This piece joins a disc brush to its gearbox under a scrubbing robot. Staff must be able to change the brush blind, from the side, with no tools.

Heights are from the lower end of the gearbox shaft's seat in this piece, upward. The shaft is 15 mm with a 5 mm key and ends at height 0.5, so that the screw's washer bears on this piece and not on the shaft. It has a 20 mm shoulder at height 24 and an M6 thread in its end for a screw with a 26 mm washer; washers and head stack 12 mm high. The brush's back lies at height 8. It has a 60.3 mm bore, three 8.6 mm drive holes on an 82 mm circle, and a steel ring from 64 to 100 mm diameter. The brush weighs 0.84 kg. Torque is 6.5 N·m, 13 at peak, at 200 rpm. It is always wet. We need 400 a year.

Three jobs are wanted: find the brush, turn it and hold it up. I turn the hub from 6061-T6 and anodise it against the water.

A nose of 60 mm diameter fits the brush's bore with 0.3 mm to spare and ends in a cone that leans in by 30°, 43.8 mm across at its tip. It reaches 15 mm beyond the drive pins, so the brush centres itself first and then only needs turning until the pins drop in.

The pins are three pressed 8 mm ones on the 82 mm circle, standing 10 mm out of a 100 mm flange. At 13 N·m each carries 13 / 0.041 / 3 = 106 N. Between them, three 12 mm magnets in 3 mm deep seats hold the steel ring, against a weight of 8 N.

The key takes the torque from the shaft through a broached keyway. The end screw sits in a 28 mm well, 17 mm deep, so its 12 mm stack stays inside the nose.

The model, in build123d:

```python
"""Brush hub."""

import math
from build123d import *

CUT = Mode.SUBTRACT


def sin(angle):
    return math.sin(math.radians(angle))


def cos(angle):
    return math.cos(math.radians(angle))


def tan(angle):
    return math.tan(math.radians(angle))


def ring(d, count, start=0, at=(0, 0)):
    return [(at[0] + d / 2 * cos(start + 360 * k / count), at[1] + d / 2 * sin(start + 360 * k / count)) for k in range(count)]


def grown(corners, by):
    """An anticlockwise outline of corners (u, v, radius) with every edge moved outward."""
    out = []
    for a, b, c in zip(corners[-1:] + corners[:-1], corners, corners[1:] + corners[:1]):
        e, f = Vector(b[0] - a[0], b[1] - a[1]).normalized(), Vector(c[0] - b[0], c[1] - b[1]).normalized()
        shift = Vector(e.Y + f.Y, -e.X - f.X) * (by / (1 + e.dot(f)))
        r = b[2] if len(b) > 2 else 0
        out.append((b[0] + shift.X, b[1] + shift.Y, max(r + math.copysign(1, e.cross(f).Z) * by, 0.3) if r else 0))
    return out


BRUSH_SHAFT = 15
BRUSH_KEY = 5
HUB_NOSE, HUB_CONE, HUB_WELL = -17, 14, 14  # a coned nose finds the brush's bore 15 ahead of the drive pins; the screw lies in its well
BRUSH_HUB = [(HUB_WELL + 1, HUB_NOSE), (30 - HUB_CONE * tan(30), HUB_NOSE), (30, HUB_NOSE + HUB_CONE), (30, 8), (50, 8), (50, 18), (18, 18), (18, 23), (17, 24), (8.5, 24)]  # radius and height
BRUSH_PCD = 82
DRIVE_PINS, DRIVE_PIN, MAGNETS, MAGNET = ring(BRUSH_PCD, 3), (8, 20), ring(BRUSH_PCD, 3, 60), (12, 3)  # pins turn the brush and magnets hold it up


def block(x, y, z):
    """A box between pairs of coordinates."""
    return Solid.make_box(*(abs(b - a) for a, b in (x, y, z)), Plane((min(x), min(y), min(z))))


def rod(d, start, end, d_end=None):
    """A cylinder or cone between two points."""
    way = Vector(end) - Vector(start)
    plane = Plane(start, z_dir=way)
    return Solid.make_cone(d / 2, d_end / 2, way.length, plane) if d_end is not None else Solid.make_cylinder(d / 2, way.length, plane)


def post(d, z0, z1, x=0, y=0):
    return rod(d, (x, y, z0), (x, y, z1))


def edges_of(corners):
    """The lines and arcs of an outline, in order."""
    turns = []
    for a, b, c in zip(corners[-1:] + corners[:-1], corners, corners[1:] + corners[:1]):
        p, r = Vector(b[0], b[1]), b[2] if len(b) > 2 else 0
        e, f = (p - Vector(a[0], a[1])).normalized(), (Vector(c[0], c[1]) - p).normalized()
        half = e.get_angle(f) / 2
        turns.append((p - e * r * tan(half), p + (f - e).normalized() * r * (1 / cos(half) - 1), p + f * r * tan(half)) if r else (p, None, p))
    edges = []
    for (start, middle, end), (following, _, _) in zip(turns, turns[1:] + turns[:1]):
        edges += [Edge.make_three_point_arc(start, middle, end)] if middle is not None else []
        edges += [Edge.make_line(end, following)] if (end - following).length > 1e-6 else []
    return edges


def outline(corners, by=0):
    """The face inside an outline, looking along +z."""
    face = Face(Wire(edges_of(grown(corners, by) if by else corners)))
    return face if face.normal_at().Z > 0 else -face


def turned(profile):
    """Revolves a profile of (radius, height) about z in the part that is being built."""
    revolve(Plane.XZ * outline(profile), axis=Axis.Z)


BRUSH_HUB_BORE = [(BRUSH_SHAFT / 2, BRUSH_HUB[-1][1] - 1), (BRUSH_SHAFT / 2, 1), (BRUSH_SHAFT / 2 + 1, 0), (HUB_WELL, 0), (HUB_WELL, HUB_NOSE + 1)]
BRUSH_KEYWAY = BRUSH_SHAFT / 2 + 2.3  # DIN 6885
HUB_FLANGE, MAGNET_SEAT = (BRUSH_HUB[4][1], BRUSH_HUB[5][1]), MAGNET[0] + 0.1

with BuildPart() as part:
    turned(BRUSH_HUB + BRUSH_HUB_BORE)
    add(block((0, BRUSH_KEYWAY), (-BRUSH_KEY / 2, BRUSH_KEY / 2), (0, 30)), mode=CUT)
    add([post(DRIVE_PIN[0], *HUB_FLANGE, x, y) for x, y in DRIVE_PINS], mode=CUT)
    floor = HUB_FLANGE[0] + MAGNET[1]
    for x, y in MAGNETS:
        add([post(MAGNET_SEAT, HUB_FLANGE[0], floor, x, y), rod(MAGNET_SEAT, (x, y, floor), (x, y, floor + MAGNET_SEAT / 2 / tan(59)), 0)], mode=CUT)

result = part.part
```
